Turning a knob on our ice shaver pushes this stem against a rocking arm and so lowers the blade. The arm's underside is flat and nearly level; the stem comes up to it at 15°.

Count along the stem's axis from the point that lies 3 mm below the arm's face, at mid-setting. A fixed stainless post, tapped M8 x 1.25, runs from 14 to 26 mm. The plastic knob holds the stem from 88 to 109 mm. From mid-setting the stem must screw in by 3.5 mm and no further, and it must also unscrew right out through the post.

The arm pushes back with up to 320 N, square to its face, and tilts by about 4° as it moves. Melt water runs over everything. One per machine, 3,000 a year.

A tip that slides under a tilting arm needs the same height at every angle, so it is a ball of 3 mm radius. Because the stem climbs at only 15°, each turn lifts the arm by just 0.3 mm, which makes the setting fine.

Behind the ball a 6 mm neck slips through the M8 thread, so the stem can be taken out. From 8 mm on the stem is 8 mm thick. The thread ends at 29.5 mm, which stops the knob after 3.5 mm of inward travel. The plain rest runs to 109 mm, inside the knob.

With the stem right in, 320 N acts 17.5 mm beyond the post and bends the thread's core with about 200 MPa. The ball also presses on a small spot. Both ask for hardened steel, and the water for a stainless one, so it is turned from stainless 420, hardened and chromed; the chrome also helps it run in the stainless post.

The part in FreeCAD (millimetres):

```python
"""Knob stem. Its origin is the centre of its ball tip. It is knurled inside the knob."""

import math

import FreeCAD as App
import Part
from FreeCAD import Vector

STEM_D = 8
STEM_TIP_R = 3
STEM_L = 96
STEM_THREAD = (8, 29.5)
KNOB_HUB = 8
KNOB_GRIP = 21

r, tip, start, end = STEM_D / 2, STEM_TIP_R, STEM_THREAD[0], STEM_L - KNOB_HUB + KNOB_GRIP
ball = Part.Arc(
    Vector(0, 0, -tip),
    Vector(tip * math.sqrt(0.5), 0, -tip * math.sqrt(0.5)),
    Vector(tip, 0, 0),
).toShape()
sides = Part.makePolygon([
    Vector(tip, 0, 0),
    Vector(tip, 0, start - 1),
    Vector(r, 0, start),
    Vector(r, 0, end),
    Vector(0, 0, end),
    Vector(0, 0, -tip),
])
profile = Part.Face(Part.Wire([ball] + sides.Edges))
stem = profile.revolve(Vector(0, 0, 0), Vector(0, 0, 1), 360)

result = stem
Part.show(result)
```
